A servo drives a robot's shoulder through a toothed belt, and the belt's pull would bend the servo's output. Support the free end of its pulley. 24 a year.

Datum: the pulley's axis, with x pointing away from the driven shaft, and heights from the servo's front face.
- The pulley ends at 22 mm. A 5 mm pin stands out of it and runs in a 625 bearing (5 × 16 × 5 mm).
- Four M3 threaded posts, screwed into the servo's face through a 3 mm wall on which they stand, end at 23 mm, at x 18 and 42, y ±15. They move with the servo when the belt is tensioned.
- Screws come from the free side, and the piece must lift off to change the belt.

At stall, expect 250 N on the bearing toward −x.

The posts end 1 mm beyond the pulley, so a flat plate lying on them clears it without any step. I cut it from 6 mm 6061-T6 by laser and ream the bearing seat in a jig.

Six millimetres houses the whole 5 mm bearing. At 250 N the seat sees 250 / (16 × 5) = 3 MPa. The seat is 16.02 mm, a sliding fit, and the ring is held with retaining compound.

The outline is 62 × 42 mm. It leaves 6 mm of metal ahead of the bearing, where the belt pulls, and about 4 mm around the screw holes. The screw holes are 3.4 mm for M3, so the plate can settle where the pin wants it before the screws are tightened. With the four screws out, a puller draws the plate and its bearing off the pin, and a new belt can go on. The inner ring is a press fit on the pin, so the bearing is renewed with the belt.

The model, in OpenSCAD:

```openscad
// Pulley steady. Stands on the servo's four spacers and carries the pulley's free end against the belt's pull. z = 0 is the spacers' ends, 23 mm from the servo's front face.

$fn = 96;

clear_3 = 3.4;
bearing = [5, 16, 5];  // 625: bore, outer diameter, width
slide = 0.02;  // play of the bearing's outer ring in its H7 seat, where retaining compound holds it
servo_holes = [for (x = [18, 42], y = [-15, 15]) [x, y]];

t = 6;
corners = [[-14, -21, 13], [48, -21, 5], [48, 21, 5], [-14, 21, 13]];  // x, y, radius

eps = 0.01;

// The face inside these corners, each rounded by its own radius.
module outline(corners) {
    hull()
        for (c = corners)
            translate([c[0] - sign(c[0]) * c[2], c[1] - sign(c[1]) * c[2]])
                circle(r = c[2]);
}

module holes(points, diameter, depth) {
    for (p = points)
        translate([p[0], p[1], -eps])
            cylinder(d = diameter, h = depth + 2 * eps);
}

difference() {
    linear_extrude(height = t)
        outline(corners);
    holes([[0, 0]], bearing[1] + slide, t);
    holes(servo_holes, clear_3, t);
}
```
